Give the robot's arm its bulk, and something soft to land on. Each arm is a flat metal plate; its outer side carries the clamps at the shoulder, this pad and a hand.

Datum: the shoulder joint's centre on the plate's inner face, x down the arm, z outward. The plate is 2.5 mm thick, 34 mm wide as far as x 20, and tapers to 22 mm at x 428. Round the datum, clamps and screw heads fill 25 × 30 mm up to z 7.2. A flat soft panel, 56 mm wide, is glued across the pad's back at z 0 from x 60 to 376. The hand begins at x 380. Hook-and-loop tape holds the pad on the plate, and opens to reach the screws at the shoulder.

The sleeve leaves 105 mm of width and 65 mm of height, falling to 30 mm of height at x −24. The shoulder has to swing this part, so mass counts. Two a year.

The shape is a full, rounded forearm and upper arm with a flat back. For two pieces I rout it from a foam block: first the hollows from the back, then the outside. A mould would never pay.

It runs from x −24 to 380, at most 92 mm wide and 61 mm high, and slims toward the wrist and, to stay inside the sleeve, toward the shoulder. A tapered bed, 2.5 mm deep and wider than the plate on each side by 0.5 mm at x 20 and 0.65 mm at x 380, lets the plate lie flush with the back. It leaves no room for the hook-and-loop tape, though, which would push the plate out by its own thickness: the bed must be cut deeper by what the closed tape measures. And the flat panel, glued to the pad on both sides of the plate, still holds the pad on when the tape is open. It must be glued on one side of the plate only, and taped on the other.

Solid foam would be dead weight on the shoulder. Three stepped hollows take out about 1.2 litres and follow the outside in steps, so at least 4 mm of wall remains. Two 5 mm ribs between them bear on the plate and carry the flat panel. A pocket of 38 × 40 mm, 10 mm deep, clears the clamps and screw heads at the shoulder.

CAD program (CadQuery, mm):

```python
"""Arm pad."""

import math
import cadquery as cq

ARM_L = 428
ARM_T = 2.5
ARM_HEAD = 17
ARM_TIP = 11
HAND_FROM = 380
ARM_PAD_ROWS = [(-24, 25, 21, 3), (2, 39, 42, 3), (40, 45, 57, 3), (100, 46, 60, 3), (150, 46, 61, 3), (360, 46, 61, 3), (372, 44, 58, 3), (HAND_FROM, 39, 51, 3)]
ARM_PAD_ROOMS = [(-19, 19, [(40, 10)]), (28, 103, [(77, 20), (70, 32), (56, 42), (32, 48)]), *((*ends, [(81, 21), (76, 34), (67, 44), (52, 51), (32, 55)]) for ends in ((108, 237), (242, 364)))]
BOTH = (1, -1)


def arch(x, y0, y1, depth, n):
    """Half a superellipse across X, from y1 over the depth to y0. n: 2 an ellipse, 6 nearly square."""
    y, half = (y0 + y1) / 2, (y1 - y0) / 2
    turns = [k * math.pi / 400 for k in range(401)]
    fine = [cq.Vector(x, y + half * math.copysign(abs(math.cos(t)) ** (2 / n), math.cos(t)), depth * math.sin(t) ** (2 / n) if 0 < k < 400 else 0) for k, t in enumerate(turns)]
    run = [0]
    for a, b in zip(fine, fine[1:]):
        run.append(run[-1] + (b - a).Length)
    points = [fine[0]]
    for k in range(1, 16):
        s = run[-1] * k / 16
        i = sum(r <= s for r in run) - 1
        points.append(fine[i] + (fine[i + 1] - fine[i]) * ((s - run[i]) / (run[i + 1] - run[i])))
    points.append(fine[-1])
    ways = [cq.Vector(0, 0, math.copysign(run[-1] / 16, e * depth)) for e in BOTH]
    return cq.Edge.makeSpline(points, tangents=ways, parameters=list(range(17)), scale=False)


def even(rows, count=26):
    """Rows at even steps, on curves that pass through the given ones and never overshoot them."""
    steps = [math.hypot(b[0] - a[0], max(abs(v - u) for u, v in zip(a[1:-1], b[1:-1]))) for a, b in zip(rows, rows[1:])]
    rates = [[(v - u) / h for u, v in zip(a, b)] for a, b, h in zip(rows, rows[1:], steps)]
    inner = [[2 * p * q / (p + q) if p * q > 0 else 0 for p, q in zip(a, b)] for a, b in zip(rates, rates[1:])]
    first, last = ([2 * rate - slope for rate, slope in zip(rates[k], inner[k])] for k in (0, -1))
    slopes = [first, *inner, last]
    out = []
    for i in range(count):
        s, k = i * sum(steps) / (count - 1), 0
        while k < len(steps) - 1 and s > steps[k]:
            s, k = s - steps[k], k + 1
        t, h = s / steps[k], steps[k]
        out.append([(1 + 2 * t) * (1 - t) ** 2 * a + t * (1 - t) ** 2 * h * p + t * t * (3 - 2 * t) * b + t * t * (t - 1) * h * q for a, b, p, q in zip(rows[k], rows[k + 1], slopes[k], slopes[k + 1])])
    return out


def half_body(rows):
    """A smooth solid along X through rows (x, y0, y1, depth, n). Its flat back lies on z = 0."""
    sections = []
    for x, y0, y1, depth, n in even(rows):
        back = cq.Edge.makeLine(cq.Vector(x, y0, 0), cq.Vector(x, y1, 0))
        sections.append(cq.Wire.assembleEdges([arch(x, y0, y1, depth, n), back]))
    return cq.Solid.makeLoft(sections)


def centred(rows):
    return [(x, -w, w, depth, n) for x, w, depth, n in rows]


def arm_pad_groove():
    """The bed of the flat arm."""
    return (
        cq.Workplane("XY")
        .polyline([(-40, -ARM_HEAD - 0.5), (20, -ARM_HEAD - 0.5), (ARM_L + 12, -ARM_TIP - 0.5), (ARM_L + 12, ARM_TIP + 0.5), (20, ARM_HEAD + 0.5), (-40, ARM_HEAD + 0.5)])
        .close()
        .extrude(ARM_T)
    )


def arm_pad_room(start, end, width, depth):
    return (
        cq.Workplane("XY")
        .center((start + end) / 2, 0)
        .rect(end - start, width)
        .extrude(depth)
        .edges("|Z")
        .fillet(8.5)
    )


pad = cq.Workplane(obj=half_body(centred(ARM_PAD_ROWS))).cut(arm_pad_groove())
for start, end, steps in ARM_PAD_ROOMS:
    for width, depth in steps:
        pad = pad.cut(arm_pad_room(start, end, width, depth))

result = pad
```
